- Fixed to the sprung tongue of a fuse cutout's top contact. It guides the tongue up and down, passes closing blows to a fixed arm, and stops the tongue 5 mm below its working place when the fuse is open.
- Datum: the tongue's top face where the pin stands, in its working place; heights upwards.
- Tongue: 1.5 mm copper alloy, 5.1 mm hole. The fuse cap's nose is 1.75 mm below its underside.
- Arm: 7.7 mm hole from 13.75 to 21.75 mm.
- Above it, the contact strip's upper run: 9.5 mm hole from 35.5 to 37 mm.
- All three are stacked before the pin goes in, from above.
- Blow: 300 N sideways, on a lip of the tongue 11 mm below the datum.
- Outdoors; 20,000 a year.

The holes shrink from top to bottom, so the pin steps down the same way: 9, 7 and 5 mm. It drops through the stack in one move.

The 7 mm stem is 26.75 mm long. That puts the 9 mm shoulder 5 mm above the arm, and the shoulder is the stop when the fuse opens. The 9 mm part stands 3.5 mm proud of the upper hole in the working place.

The 5 mm tenon passes through the tongue and is peened to a 7.5 mm head only 1 mm high, which leaves 0.75 mm above the cap's nose.

The blow bends the stem at the arm's lower edge: 300 × 24.75 / 33.7 mm³ = 220 MPa. Soft 304 yields at about 210 MPa, so a full blow may leave a slight set, which has to be tested. In return it can be peened and needs no plating. Small steps like these can be cold headed from wire, with almost no waste.

The part in CadQuery (millimetres):

```python
"""Guide pin. Its shoulder lands on the arm when the holder is open, and keeps the spring loaded."""

import cadquery as cq

ARM_T = 8
ARM_DROP = 2.5
SPIGOT_H = 3
STRIP_T = 1.5
RUN_Z = 9
TONGUE_Z = -31.75
SEAT_H = 3.75
GUIDE_D = 9
STEM_D = 7
TENON_D = 5
WIPE = 5  # the cap lifts the contact so far off its stop, which takes up tolerances and the bow of the insulator
SPRING_L = -ARM_DROP - ARM_T - TONGUE_Z - STRIP_T / 2
STEM_L = SPRING_L - SEAT_H + ARM_T - SPIGOT_H + WIPE
GUIDE_L = RUN_Z - TONGUE_Z - SEAT_H + WIPE - STRIP_T
PEEN_D, PEEN_H = 7.5, 1
peened = True

end = PEEN_D if peened else TENON_D
pin = (
    cq.Workplane("XY", origin=(0, 0, STEM_L))
    .circle(GUIDE_D / 2)
    .extrude(GUIDE_L - STEM_L)
    .faces(">Z")
    .edges()
    .chamfer(0.5)
    .faces("<Z")
    .workplane()
    .circle(STEM_D / 2)
    .extrude(STEM_L)
    .faces("<Z")
    .workplane()
    .circle(TENON_D / 2)
    .extrude(STRIP_T)
    .faces("<Z")
    .workplane()
    .circle(end / 2)
    .extrude(PEEN_H * (PEEN_D / end) ** 2)
)

result = pin
```
